- Hinge pin for a lift actuator on a beach tug. The same pin serves at the foot and at the rod's end.
- It passes two lugs, each 5 mm thick with a 12.2 mm hole. Their inner faces are 30 mm apart, and an eye 29 mm wide sits between them.
- Over the outside, the lugs measure 40 mm nominally, and up to 41.3 mm once welded and painted.
- At the rod's end, a sloping plate passes 10 mm from the pin's axis.
- Load: 4 kN across the pin, with slow swings of about 10 degrees at the foot and 28 at the rod's end.
- Salt spray, no lubrication. It must come out with hand tools after years outdoors.
- 80 a year.

Bending decides the diameter. Each lug pushes with 2 kN, about 10 mm from the middle of its half of the eye, so the pin bends with some 20,500 N mm. At 11.95 mm diameter that is 122 MPa, which 316 stainless bears. Shear is only 18 MPa. Stainless also keeps the pin from rusting into its holes.

A head, 18 mm wide and 3 mm thick, stops one end. Its 9 mm radius passes the sloping plate by 1 mm. A groove for a 12 mm circlip secures the other end, so pliers are enough to free it.

The groove begins 41.5 mm from the head. Even the widest painted pair of lugs leaves it open for the ring. The tip has a 1 mm chamfer to find the far hole. The pin is turned from bar and passivated.

The part in OpenSCAD (millimetres):

```openscad
// Actuator pin.

$fn = 96;

CIRCLIP = [11.5, 1];  // DIN 471, 12 mm shaft: groove, thickness
GROOVE_PLAY = 0.1;  // a circlip's groove is this much wider than the ring
LEAD_IN = 0.5;
TUBE_W = 40;
HEAD_TUBE_Y = 40;
PLATE_T = 5;
PIN_D = 12;
LUG_Y = HEAD_TUBE_Y - TUBE_W / 2 - PLATE_T;
PIN_FLOAT = 1.5;  // the circlip still reaches its groove where the lugs stand wide as welded and coated
PIN_GRIP = 2 * (LUG_Y + PLATE_T) + PIN_FLOAT;
PIN_HEAD_D = 18;
PIN_HEAD_T = 3;

// Outline points of a DIN 471 groove that begins at z, between those radii.
function circlip_groove(z, before, after) =
    let (groove = CIRCLIP[0], t = CIRCLIP[1])
    [
        [before, z],
        [groove / 2, z],
        [groove / 2, z + t + GROOVE_PLAY],
        [after, z + t + GROOVE_PLAY]
    ];

module pin() {
    c = 2 * LEAD_IN;
    r = (PIN_D - 0.05) / 2;
    head = PIN_HEAD_D / 2;
    end = PIN_GRIP + 4;

    rotate_extrude()
        polygon(concat(
            [
                [0, -PIN_HEAD_T],
                [head - LEAD_IN, -PIN_HEAD_T],
                [head, LEAD_IN - PIN_HEAD_T],
                [head, 0],
                [r, 0]
            ],
            circlip_groove(PIN_GRIP, r, r),
            [
                [r, end - c],
                [r - c, end],
                [0, end]
            ]
        ));
}

pin();
```
